The boom of a floating cradle ends in a blunt nose that meets knocks before the painted foam behind it does. Measure from the boom's end face and from the underside of its 100 by 50 mm tube. The foam round the tube is 196 mm wide; it starts 5 mm below the tube's underside and is 77 mm high. A metal plate 76 mm wide and 8 mm thick sticks 67 mm out of the tube, its underside 3 mm above the datum. It has M5 threads 20 and 55 mm out, 28 mm either side of centre, reached from below. The nose lives in sun and sea water and may be pushed with 200 N by hand. Keep it within 180 mm of length and 300 mm of width. Five are made a year.

Five rounded shells a year don't pay for a mould, so the nose is printed, in ASA because it stands up to sunlight. It is hollow and open toward the boom, with walls from about 3 mm.

At the boom it is 197 mm wide and 78 mm high, to match the foam. It then swells to 270 mm before closing 160 mm out, so it reaches 37 mm beyond the foam on each side and takes a knock from ahead first.

The underside is flat, 5 mm below the tube. The floor is 8 mm thick, which exactly fills the height up to the metal plate and gives the four countersunk M5 screws something solid to clamp. It keeps that thickness all the way out to the walls, because of the 200 N push. Pressed down at its end, the nose turns about the middle of the plate's seat with 200 N x 127 mm = 25 N·m. As a flat plate round a stiff hub, a floor of 3 mm would then see 50 MPa or more, while printed ASA bears about 40, and less between its layers. The 8 mm cut that stress to a seventh, for about 150 g more plastic.

It prints standing on its open end, with supports under the swelling sides and inside, under the closing nose. Turned 45° on the shop's 250 by 210 mm bed, the 270 mm width takes only about 205 mm each way.

CAD program (build123d, mm):

```python
"""Tip, drawn as it prints: its open end, at the boom's end face, lies on Z = 0, and the nose points up.

The origin is the middle of its flat underside, 5 mm below the tube's; its top faces between +X and +Y.
BOOM_X, TIP_SCREW_X and BOOM_FLOAT_Z are measured on the cradle, where the boom ends at x = -485 and the tube's underside is at z = 143.
"""

from math import radians, sin, sqrt
from build123d import *

SIDES = (-1, 1)
CLEAR = {3: 3.4, 4: 4.5, 5: 5.5, 6: 6.6, 8: 9}
SUNK_HEAD = 11.2
BOOM_X = (-485, -60)
BOOM_FLOAT_Z = (138, 215)
TIP_L, TIP_HALF, TIP_WIDEST, TIP_H, TIP_WALL, TIP_FLOOR = 160, 135, 65, 78, 3, 8
TIP_EDGE, TIP_ARCH = 5, (0.95, 1.39)  # the rounding of its rim; the fullness of its shoulders and crown
TIP_SKEW = 45  # lies corner to corner on the printer's bed
TIP_SCREW_X, TIP_SCREW_Y = (-540, -505), 28
DOWN = (Align.CENTER, Align.CENTER, Align.MAX)
OVER = Rot(180, 0, 0)


def within(frames, places):
    return [frame * place for frame in frames for place in places]


def raised(places, height):
    return [place * Pos(0, 0, height) for place in places]


def drilled(places, d, depth, above=1):
    with Locations(*raised(places, above)):
        Cylinder(d / 2, depth + above, align=DOWN, mode=Mode.SUBTRACT)


def countersunk(places, head, d):
    with Locations(*places):
        Cone(d / 2, head / 2, (head - d) / 2, align=DOWN, mode=Mode.SUBTRACT)
    drilled(places, head, 0)


TIP_HOLES = [Pos(x, side * TIP_SCREW_Y, BOOM_FLOAT_Z[0]) * OVER for x in TIP_SCREW_X for side in SIDES]
TIP_FRAME = Pos(BOOM_X[0], 0, BOOM_FLOAT_Z[0]) * Rot(0, -90, 0) * Rot(0, 0, -TIP_SKEW)


def tip_sections(wall):
    """Half ellipses on a flat bottom, from the boom's end to the nose."""
    reach, edge, sections = TIP_L - TIP_WIDEST - wall, TIP_EDGE - wall, []
    for k in range(12):
        z = (TIP_L - wall) * sin(radians(k * (6.6 if wall else 7.7)))
        half = (TIP_HALF - 1.5 * wall) * sqrt(1 - ((z - TIP_WIDEST) / reach) ** 2)
        high = (TIP_H - wall) * sqrt(1 - (z / (TIP_L - wall)) ** 2) - wall
        with BuildSketch(Plane(Rot(0, 0, TIP_SKEW - 90) * Pos(0, wall, z))) as section:
            with BuildLine():
                Bezier((half, edge), (half, TIP_ARCH[0] * high), (0, TIP_ARCH[1] * high), (-half, TIP_ARCH[0] * high), (-half, edge))
                for side in SIDES:
                    Bezier((side * half, edge), (side * half, 0), (side * (half - edge), 0))
                Line((edge - half, 0), (half - edge, 0))
            make_face()
        sections.append(section.sketch)
    return sections


with BuildPart(mode=Mode.PRIVATE) as room:
    loft(tip_sections(TIP_WALL))
    with Locations(Rot(0, 0, TIP_SKEW - 90) * Pos(0, TIP_FLOOR, 0)):  # the floor is screwed to the metal plate, and stays thick out to the walls
        Box(2 * TIP_HALF, TIP_FLOOR, 2 * TIP_L, align=(Align.CENTER, Align.MAX, Align.CENTER), mode=Mode.SUBTRACT)

with BuildPart() as tip:
    loft(tip_sections(0))
    add(room.part, mode=Mode.SUBTRACT)  # hollow
    holes = within([TIP_FRAME.inverse()], TIP_HOLES)
    drilled(holes, CLEAR[5], TIP_FLOOR + 1)
    countersunk(holes, SUNK_HEAD, CLEAR[5])

result = tip.part
```
